Cover and carry the right drive wheel of a 2.35 kg floor robot. From its centre on the floor (x right, y ahead, z up), the wheel is 65 × 15 mm, centred at (120, 0, 32.5). Its arm, x 94.5 to 111.5 and 36 mm high, pivots at y 52.8, z 32.5 and must drop 24° and no more. The arm has a 28.4 mm journal at x 90.5 to 93.7, whose lower half a saddle carries, and its outboard end, at x 129.1, takes a 4 mm pin that reaches in to x 121.4. A lug 7 mm wide rises above the pivot, with a 4 mm peg that reaches out to x 108.5; a spring at x 102, z 60.5 pulls it rearward with 10.7 N and needs an anchor at y −27.5. A microswitch with holes 6.5 mm apart sits at (124.3, 33.7), z 55.5. The floor pan, top at z 14, has holes at (88.8, −30), (133.8, 40) and (88.8, 70.5); the ceiling is at z 72. Up to 23 N comes up through the wheel. 60,000 a year.

I mould it in ABS as a bell, open below, with 1.7 mm walls and a 1.6 mm roof: a box over the arm up to z 54, and a round hood over the wheel with 1.5 mm round the tyre.

The pivot is held at both ends. Inboard, a notch of 14.4 mm radius is the upper half of the journal's bearing. Outboard, a pad thickens the wall to about 4 mm, which grips the pin.

A rib under the roof, right above the axle, stops the arm when the robot stands, so the wheel's load goes up into the roof there. The wheel's middle stands 14 mm outboard of the rib, and the pivot's two bearings take that twist. The lug passes through a slot whose rear end stops it at 24° of drop.

The spring's anchor is a post with a nose over the hook and a buttress in front. Above the buttress the pull has a lever of 3.3 mm: 35 N mm, or about 7 MPa, low enough for a lasting load. Two small stands carry the switch, and three bosses take screws from below.

The model, in build123d:

```python
"""Right wheel housing."""

from functools import cache
from math import copysign, cos, radians, sin, tan
from build123d import *

WALL = 2.0  # shells
THIN = 1.6  # inner walls and small mouldings
DRAFT = 0.6  # degrees
SHUT_OFF = 3.0  # degrees, where the mould's halves close on each other
CORNER = THIN / 2
PLAY = 0.2  # between mouldings that fit or run
GRIP = 0.06
SIDES = (1, -1)  # right, left
BIG_PILOT = 2.3
BIG_BOSS = 6.4
SWITCH_PILOT = 1.35
SWITCH_BOSS = 4.0
UNDER = 12.0  # floor clearance
FLOOR = UNDER + WALL
DECK = 74.0
CEILING = DECK - WALL
SUB_MICROSWITCH_T = 5.8  # case thickness
SUB_MICROSWITCH_PITCH = 6.5  # between the mounting holes
SUB_MICROSWITCH_HOLE = 2  # mounting hole
LEVER_HINGE = (-5.4, 5.3)
LEVER_L = 24.0
LEVER_TIP_X, LEVER_PRESSED = LEVER_HINGE[0] + LEVER_L, 5.7
WHEEL_R = 32.5
STAGES = [(0.5, 12, 54), (0.6, 12, 46), (0.7, 12, 42)]  # module, pinion, wheel: 60.4 to 1
SHAFTS = [-sum(m * (a + b) / 2 for m, a, b in STAGES[:k]) for k in range(4)]  # motor, first gear, second gear, axle
ARM_LENGTH, ARM_DROP, CASE_X = -SHAFTS[3], 24.0, 94.5
CASE_R = 18.0
COLLAR_R = 14.2
LUG_W = 7.0
LUG_R = 28.0
LUG_PEG_D = 4.0
LUG_PEG_END = 14.0
PIVOT_D = 4.0
HOUSING_X, HOUSING_Y, HOUSING_STEP, HOUSING_TOP = (91.3, 131.3), (-37.5, 73.8), (116.0, 60.0), 54.0
HOUSING_WALL, HOOD_X, HOOD_R, PIVOT_PAD_X = 1.7, 109.4, 35.7, 133.4
HOUSING_SCREWS = [(88.8, -30.0), (133.8, 40.0), (88.8, 70.5)]
ANCHOR_X, ANCHOR_Y, ANCHOR_W = 102.0, -29.0, 3.0
SPRING_D = 6.0
SPRING_Z = WHEEL_R + LUG_R
DROP_X, DROP_STAND = ANCHOR_X + SPRING_D / 2 + 0.7 + LEVER_TIP_X, 1.5  # the lug's peg trips the switch when the wheel has dropped 18 of its 21.5 mm
DROP_Y = ARM_LENGTH - LUG_R * sin(radians(ARM_DROP)) - LUG_PEG_D / 2 - LEVER_PRESSED


def lean(height, angle=DRAFT):
    return height * tan(radians(angle))


def polar(radius, angle):
    return radius * cos(radians(angle)), radius * sin(radians(angle))


def level(z):
    return Plane.XY.offset(z)


def extrude_drafted(source, amount, angle=DRAFT, mode=Mode.ADD):
    """Extrudes a sketch, or the one that waits in a builder, with its sides leaning in by angle."""
    waiting = isinstance(source, BuildPart)
    face = (source.pending_faces if waiting else source.faces())[0]
    base = Plane(face.center(), z_dir=face.normal_at() * copysign(1, amount))
    plain = extrude(None if waiting else source, amount, mode=Mode.PRIVATE)
    solids = [s.draft([f for f in s.faces() if abs(f.normal_at().dot(base.z_dir)) < 0.01], base, angle) if angle else s for s in plain.solids()]
    if mode != Mode.PRIVATE:
        add(solids, mode=mode)
    return Part() + solids


def posts(points, d, start, end, angle=DRAFT, mode=Mode.ADD, on=Plane.XY):
    """Round bosses, d across at start."""
    with BuildSketch(on.offset(start)) as circles:
        with Locations(*points):
            Circle(d / 2)
    return extrude_drafted(circles.sketch, end - start, angle, mode)


def holes(points, d, start, end, angle=0.0, on=Plane.XY):
    posts(points, d, start, end, angle, Mode.SUBTRACT, on)


def blocks(points, length, width, start, end, angle=DRAFT, mode=Mode.ADD, on=Plane.XY):
    """Ribs and pads, length by width at start."""
    with BuildSketch(on.offset(start)) as pads:
        with Locations(*points):
            Rectangle(length, width)
    return extrude_drafted(pads.sketch, end - start, angle, mode)


def edges_at(builder, z, select=Select.ALL):
    """The edges that lie level at that height."""
    return builder.edges(select).filter_by(lambda edge: all(abs((edge @ t).Z - z) < 0.001 for t in (0, 0.4, 1)))


def switch_stands(places, floor, height):
    """Two stands under each microswitch: one with a pin, one with the hole of its screw."""
    pin_at, screw_at = ([tuple((place * Pos(side * SUB_MICROSWITCH_PITCH / 2, 0)).position)[:2] for place in places] for side in SIDES)
    top = floor + height
    posts(pin_at + screw_at, SWITCH_BOSS + 2 * lean(height), floor, top)
    posts(pin_at, SUB_MICROSWITCH_HOLE - 0.1, top, top + SUB_MICROSWITCH_T - 1)
    holes(screw_at, SWITCH_PILOT, top - 4.5, top)


def switch_place(x, y, z, angle, over=False):
    """A microswitch lying at that height, which looks so many degrees to the right of straight ahead; turned over, its lever points to the left."""
    return Pos(x, y, z + over * SUB_MICROSWITCH_T) * Rot(0, 0, -angle) * Rot(0, 180 * over, 0)


def span(x0, x1, y0, y1, mode=Mode.ADD):
    """A rectangle between its edges, in the open sketch."""
    Polygon((x0, y0), (x1, y0), (x1, y1), (x0, y1), align=None, mode=mode)


DROP_SWITCHES = [switch_place(side * DROP_X, DROP_Y, HOUSING_TOP + DROP_STAND, 0, side > 0) for side in SIDES]


def housing_outline(inset, inner_x):
    (_, outer), (rear, front), (step_x, step_y) = HOUSING_X, HOUSING_Y, HOUSING_STEP
    with BuildSketch(level(FLOOR)) as outline:
        span(inner_x + inset, outer - inset, rear + inset, step_y - inset)
        if inner_x < HOOD_X:
            span(inner_x + inset, step_x - inset, 0, front - inset)
        fillet(outline.vertices(), 2.8 - inset)
    return outline.sketch


def collar_notch():
    """The upper half of the arm's inner bearing; its sides and its face lean."""
    radius, face = COLLAR_R + PLAY, HOUSING_X[0] - lean(WHEEL_R + COLLAR_R - FLOOR, SHUT_OFF)
    half, rise = polar(radius, SHUT_OFF)
    foot = half + lean(WHEEL_R + rise - FLOOR, SHUT_OFF)
    with BuildPart(mode=Mode.PRIVATE) as notch:
        with BuildSketch(Plane.YZ.offset(face)):
            with BuildLine():
                bow = ThreePointArc((ARM_LENGTH - half, WHEEL_R + rise), (ARM_LENGTH, WHEEL_R + radius), (ARM_LENGTH + half, WHEEL_R + rise))
                Polyline(bow @ 1, (ARM_LENGTH + foot, FLOOR), (ARM_LENGTH - foot, FLOOR), bow @ 0)
            make_face()
        extrude(amount=CASE_X - face)
        blocks([(face + 10, ARM_LENGTH)], 20, 4 * radius, FLOOR, HOUSING_TOP, SHUT_OFF, Mode.INTERSECT)
    return notch.part


def hook_window():
    """Tapers up through the roof to the underside of the anchor's nose."""
    return blocks([(ANCHOR_X, ANCHOR_Y - ANCHOR_W)], ANCHOR_W + 1.2, ANCHOR_W + 0.4, HOUSING_TOP - THIN - CORNER, SPRING_Z + 1.5, SHUT_OFF, Mode.PRIVATE)


def housing_block(inset, top):
    """A box over the arm, and a hood over the wheel."""
    with BuildPart(mode=Mode.PRIVATE) as block:
        with BuildSketch(Plane.YZ.offset(HOUSING_X[0])):
            with Locations((0, WHEEL_R)):
                Circle(HOOD_R - inset)
        extrude(amount=HOUSING_X[1] - HOUSING_X[0])
        extrude_drafted(housing_outline(inset, HOOD_X), CEILING - FLOOR, mode=Mode.INTERSECT)
        extrude_drafted(housing_outline(inset, HOUSING_X[0]), top - FLOOR)
    return block.part


@cache
def make_right_wheel_housing():
    roof = HOUSING_TOP - THIN
    lug_stop = ARM_LENGTH - (LUG_W / 2 + (HOUSING_TOP - WHEEL_R) * sin(radians(ARM_DROP))) / cos(radians(ARM_DROP))
    with BuildPart() as housing:
        add(housing_block(0, HOUSING_TOP))
        fillet(edges_at(housing, HOUSING_TOP).filter_by(Axis.Y).sort_by_distance((HOOD_X, 0, HOUSING_TOP))[0], CORNER)
        posts(HOUSING_SCREWS, BIG_BOSS, FLOOR, FLOOR + 9)
        blocks([(PIVOT_PAD_X - 1.5, ARM_LENGTH)], 3, 8, FLOOR, WHEEL_R + 4)
        with BuildPart(mode=Mode.SUBTRACT) as room:
            add(housing_block(HOUSING_WALL, roof))
            fillet(room.edges().filter_by_position(Axis.Z, roof - 0.01, CEILING), CORNER)
        holes(HOUSING_SCREWS, BIG_PILOT, FLOOR, FLOOR + 9)
        holes([(ARM_LENGTH, WHEEL_R)], PIVOT_D - GRIP, HOUSING_STEP[0], PIVOT_PAD_X, on=Plane.YZ)
        add(collar_notch(), mode=Mode.SUBTRACT)

        # The arm stops on a rib when the robot stands, and on the end of the lug's slot when it hangs
        blocks([(CASE_X + 5, 0)], 13, THIN, roof, WHEEL_R + CASE_R, 0)
        with BuildSketch(level(HOUSING_TOP)):
            span(CASE_X - 0.5, CASE_X + LUG_PEG_END + 0.6, lug_stop, ARM_LENGTH + LUG_W / 2 + 0.3)
        extrude(amount=-THIN - CORNER, mode=Mode.SUBTRACT)

        # The spring's anchor with its buttress, and the stands of the drop switch
        blocks([(ANCHOR_X, ANCHOR_Y - 0.25)], ANCHOR_W, ANCHOR_W + 0.7, HOUSING_TOP, SPRING_Z + 3)
        blocks([(ANCHOR_X, ANCHOR_Y - ANCHOR_W + 1)], ANCHOR_W - 0.6, ANCHOR_W, SPRING_Z + 1.5, SPRING_Z + 3, 0)
        add(hook_window(), mode=Mode.SUBTRACT)
        blocks([(ANCHOR_X, ANCHOR_Y + 6)], WALL, 11, HOUSING_TOP, SPRING_Z - SPRING_D / 2 - 0.3)
        switch_stands(DROP_SWITCHES[:1], HOUSING_TOP, DROP_STAND)
    return housing.part


result = make_right_wheel_housing()
```
